Design the cover for the stern opening in a small boat's aluminium deck. It keeps rain and spray off a motor controller and comes off for service.

Datum: the opening's front edge on the centreline, aft positive.
- The opening is 220 long, 173 wide in front and 55 at the rear, with straight sides.
- M5 studs stand at (±57, -12), (±83, 64), (±55, 171) and (0, 232). Each carries a spacer ring 10 across and 2 high.
- A 3 mm foam gasket is squeezed to 2 under the cover.
- A toggle clamp presses with 270 N at (0, -12).
- An M8 eye bolt for a mooring line stands at (0, 68).
- The deck's half-width is 130 at -24 and 67 at +244. A handle begins at +246.
- Sun, fresh and salt water. Two a year.

A flat cover on a flat deck needs no folding, so it is laser-cut from sheet, tumbled to take off the sharp edges and painted. I choose 3 mm 5052. Under the same gasket pressure it bends (3/2)³ = 3.4 times less than 2 mm sheet would, which matters where the studs stand up to 114 mm apart.

The outline follows the opening with a 24 mm lap all round. That gives the gasket a wide band and puts the studs near its middle, 10 to 12 mm from the cover's edge. The cover ends at +244, just before the handle. Its corners are rounded at 32 in front and 25 at the rear.

Seven 5.5 holes drop over the M5 studs. The clamp presses midway across the widest gap, on the front edge, so that edge needs no further stud. An 8.5 hole takes the eye bolt. It lies inside the gasket's ring, so the bolt is bedded in sealant to keep rain out.

CAD program (build123d, mm):

```python
"""Aft hatch. The opening's front edge, the brief's datum, lies at y = 584; y runs aft, and z = 0 is the cover's underside."""

from build123d import *

HATCH_T = 3
OPENING_R = 12
AFT_HATCH_Y, AFT_HATCH_HALF, AFT_HATCH_R = (560, 828), (118, 46), (32, 25)
AFT_STUDS = [(s * x, y) for s in (-1, 1) for x, y in ((57, 572), (83, 648), (55, 755))] + [(0, 816)]
STUD_D = 5
EYE_Y = 652
BOLT_HOLE = 8.5
CLEARANCE = {2.5: 2.7, 3: 3.4, 4: 4.5, 5: 5.5, 6: 6.6, 8: 9}


def spots(points):
    return Locations(*[tuple(p) for p in points])


def aft_hatch_outline(inset=0):
    (front, rear), (wide, narrow) = AFT_HATCH_Y, AFT_HATCH_HALF
    with BuildSketch(mode=Mode.PRIVATE) as outline:
        Polygon((-wide, front), (wide, front), (narrow, rear), (-narrow, rear), align=None)
        if inset:
            offset(amount=-inset, kind=Kind.INTERSECTION)
            fillet(outline.vertices(), OPENING_R)
        else:
            fillet(outline.vertices().group_by(Axis.Y)[0], AFT_HATCH_R[0])
            fillet(outline.vertices().group_by(Axis.Y)[-1], AFT_HATCH_R[1])
    return outline.sketch


outline = aft_hatch_outline()
studs = AFT_STUDS
thickness = HATCH_T
hole = CLEARANCE[STUD_D]
opening = None
eye = (0, EYE_Y)

with BuildPart() as lid:
    with BuildSketch():
        add(outline)
        if opening:
            add(opening, mode=Mode.SUBTRACT)
        with spots(studs):
            Circle(hole / 2, mode=Mode.SUBTRACT)
        if eye:
            with Locations(eye):
                Circle(BOLT_HOLE / 2, mode=Mode.SUBTRACT)
    extrude(amount=thickness)

result = lid.part
```
